Each driving wheel of a small factory cart hangs on a swinging arm. The arm turns on a level pin held at both ends above a steel carrier plate. Design the support for one end of the pin.

- Datum: the carrier's top face and the middle of the arm's hinge.
- Pin: 11.97 mm diameter, its ends chamfered by 0.8 mm, its axis 21 mm above the carrier. It is pushed in from outside.
- The hinge ends in bronze flanges, 24 mm in diameter, 28 mm from the middle. They need 0.5 mm of play and a flat face to rub on.
- The pin's circlips sit 37.3 mm from the middle, outside the support.
- Load: up to 500 N across the pin in any direction, and 150 N along it.
- The arm swings 5.7 degrees each way. Both supports of a pin must be in line.
- 800 a year, for dusty indoor floors.

After the 0.5 mm of play, 8.8 mm remain between bronze flange and circlip, so 8 mm S235 plate fits with 0.8 mm to spare. It is laser-cut and welded upright on the carrier.

The head is a 15 mm radius round the pin. That backs the whole 24 mm flange with 3 mm left over. The sides spread to a 44 mm foot for a longer weld.

Stresses are low. The pin presses with 500 / (12 x 8) = 5 MPa. The 150 N along the pin, 21 mm up, bends the foot's 469 mm³ to 7 MPa.

Alignment matters more than strength, because welding pulls the two plates out of line. The 12 mm bore is therefore drilled and reamed through both after welding. A 0.5 mm chamfer on the outer side leads the pin into the outer support. It enters the inner one from the plain side, led by its own chamfered end.

The model, in OpenSCAD:

```openscad
// Pivot lug. The origin is on the pin's axis, 21 mm above the carrier, in the face that the bronze flange rubs on, 28.5 mm from the hinge's middle; y points up, z outward along the pin.

$fn = 96;

CLEARANCE = 25;  // from the floor to the carrier's underside
BASE_T = 4;
BASE_TOP = CLEARANCE + BASE_T;
WHEEL_D = 150;
AXLE_Z = WHEEL_D / 2;
ARM_T = 8;
PIVOT_DROP = 25;  // below the axle
BUSH = [12, 18, 12, 24, 3];
PIVOT_LUG_FOOT = 44;
PIVOT_LUG_R = 15;
CHAMFER = 0.5;
eps = 0.01;

foot = BASE_TOP - AXLE_Z + PIVOT_DROP;

module profile() {
    circle(PIVOT_LUG_R);
    polygon([
        [-PIVOT_LUG_FOOT / 2, foot],
        [PIVOT_LUG_FOOT / 2, foot],
        [PIVOT_LUG_R, 0],
        [-PIVOT_LUG_R, 0]
    ]);
}

module bore() {
    translate([0, 0, -eps])
        cylinder(d = BUSH[0], h = ARM_T + 2 * eps);
    translate([0, 0, ARM_T - CHAMFER])
        cylinder(r1 = BUSH[0] / 2, r2 = BUSH[0] / 2 + CHAMFER + eps, h = CHAMFER + eps);
}

difference() {
    linear_extrude(ARM_T) profile();
    bore();
}
```
